- Hinged propeller blade for the anticlockwise rotors (seen from above) of a toy quadcopter of about 100 g. Two blades per rotor; two of the craft's four rotors turn this way.
- Datum: hinge pin's axis, z=0 on the underside of the blade's root; x runs out to the tip.
- Pin: 2 mm, 6.5 mm from the rotor axis. The root turns in a gap 2.3 mm high, beside a central boss 4.4 mm across.
- Tip 49 mm from the pin, to clear the body.
- The arm's top lies 5.3 mm below z=0.
- Hover at 6,350 rpm with 0.12 N of lift per blade; 7,800 rpm at most, when it pulls on the pin with about 8 N.
- It will hit walls and furniture, and should survive that.
- 1,200,000 a year of this hand.

Hitting furniture is normal duty, so the blade is polypropylene, which bends and springs back. Injection moulding gives twist and camber at no extra cost per piece.

The air meets the tip faster than the root, so the blade's angle falls outward: about 19° at x=15, 14° at x=32 and 10° at the tip. Seen from above, the blade is widest at x=15, with 13.2 mm, and tapers to under 8 mm. Thickness goes from 1.2 to 0.85 mm. The nose is round, and the trailing edge thins to 0.3 mm.

The root is a flat eye, 7.2 mm across and 2.1 thick, so it turns in the 2.3 mm gap; its hole is 2.2 mm on the 2 mm pin. Beside the hole, 5 x 2.1 mm of plastic carries the 8 N pull at under 1 MPa. A shield-shaped pad leads from the eye into the thin blade, with a pocket 0.5 mm deep that keeps it from being a thick lump.

The model, in CadQuery:

```python
"""Blade B."""

import math
import cadquery as cq

PIN_D = 2
BLADE_ROOT = 2.1
BLADE_ROOT_R = 3.6
BLADE_LONG = 49
TRAILING_EDGE, BLADE_SHOULDER = 0.3, 0.75
BLADE_ROWS = [(4.2, -3.7, 0.5, 4.0, 1.4, 0.2, 1.1), (7, -5.2, -0.9, 5.2, 1.6, 0.5, 1.2), (10.5, -6.7, -2.2, 6.0, 1.8, 0.8, 1.2),
              (15, -7.1, -2.7, 6.1, 1.8, 0.9, 1.15), (32, -5.7, -1.4, 5.1, 1.3, 0.65, 1.0), (50, -3.8, -0.5, 3.8, 0.8, 0.4, 0.85)]
BLADE_KNEE = 3  # the widest section
CHORD_STEPS = [0, 0.1, 0.35, 0.6, 0.8, 0.96, 1]


def slab(corners, z0, z1):
    """A straight-sided outline of corners (x, y[, radius]) from z0 to z1."""
    body = cq.Workplane("XY", origin=(0, 0, z0)).polyline([c[:2] for c in corners]).close().extrude(z1 - z0)
    for x, y, *radius in corners:
        if radius:
            corner = cq.selectors.NearestToPointSelector((x, y, (z0 + z1) / 2))
            body = body.edges("|Z").edges(corner).fillet(radius[0])
    return body


def camber_line(row, side=0):
    """Points from trailing to leading edge on the mean line of a section, or on its upper (1) or lower (-1) skin."""
    x, y0, z0, y1, z1, camber, thick = row
    bulge = lambda f: math.sin(math.pi * f ** 1.3)
    depths = [TRAILING_EDGE, BLADE_SHOULDER, *(BLADE_SHOULDER + (thick - BLADE_SHOULDER) * bulge(f) for f in CHORD_STEPS[2:-2]), BLADE_SHOULDER, 0]
    return [cq.Vector(x, y0 + (y1 - y0) * f, z0 + (z1 - z0) * f + camber * bulge(f) + side * depth / 2) for f, depth in zip(CHORD_STEPS, depths)]


def blade_section(row):
    upper, lower = camber_line(row, 1), camber_line(row, -1)
    skins = [cq.Edge.makeSpline(skin[1:-1], parameters=CHORD_STEPS[1:-1]) for skin in (upper, lower)]
    nose = cq.Edge.makeSpline([*upper[-2:], lower[-2]], parameters=[0, 0.5, 1])
    heel = [lower[1], lower[0], upper[0], upper[1]]
    return cq.Wire.assembleEdges([skins[0], nose, skins[1], *map(cq.Edge.makeLine, heel, heel[1:])])


def along_blade(section):
    """A loft through one section at each row, which widens to the knee and tapers from there."""
    root, span = (cq.Solid.makeLoft([section(row) for row in rows]) for rows in (BLADE_ROWS[:BLADE_KNEE + 1], BLADE_ROWS[BLADE_KNEE:]))
    return cq.Workplane(obj=root).union(cq.Workplane(obj=span))


def make_blade_b():
    """For a rotor that turns anticlockwise: the leading edge is on +y."""
    tip = [(0, -12), (BLADE_LONG - 24, -12), (BLADE_LONG - 0.4, -3.6, 1.5), (BLADE_LONG + 0.2, 3.6, 1.5), (BLADE_LONG - 24, 12), (0, 12)]
    blade = along_blade(blade_section).intersect(slab(tip, -6, 6))
    # Root eye and its shield with a pocket
    eye = cq.Workplane("XY").circle(BLADE_ROOT_R).extrude(BLADE_ROOT)
    shield = slab([(1, -3.2), (6, -3, 5), (11.6, 0.4, 1.9), (6, 3.1, 5), (1, 3.2)], 0, BLADE_ROOT)
    pocket = slab([(4, -2.1, 0.3), (6, -1.9, 3), (9.7, 0.3, 1.1), (6, 2.1, 3), (4, 2.3, 0.3)], BLADE_ROOT - 0.5, BLADE_ROOT)
    pin_hole = cq.Workplane("XY").circle(PIN_D / 2 + 0.1).extrude(BLADE_ROOT)
    return blade.union(eye.union(shield)).cut(pocket).cut(pin_hole)


result = make_blade_b()
```
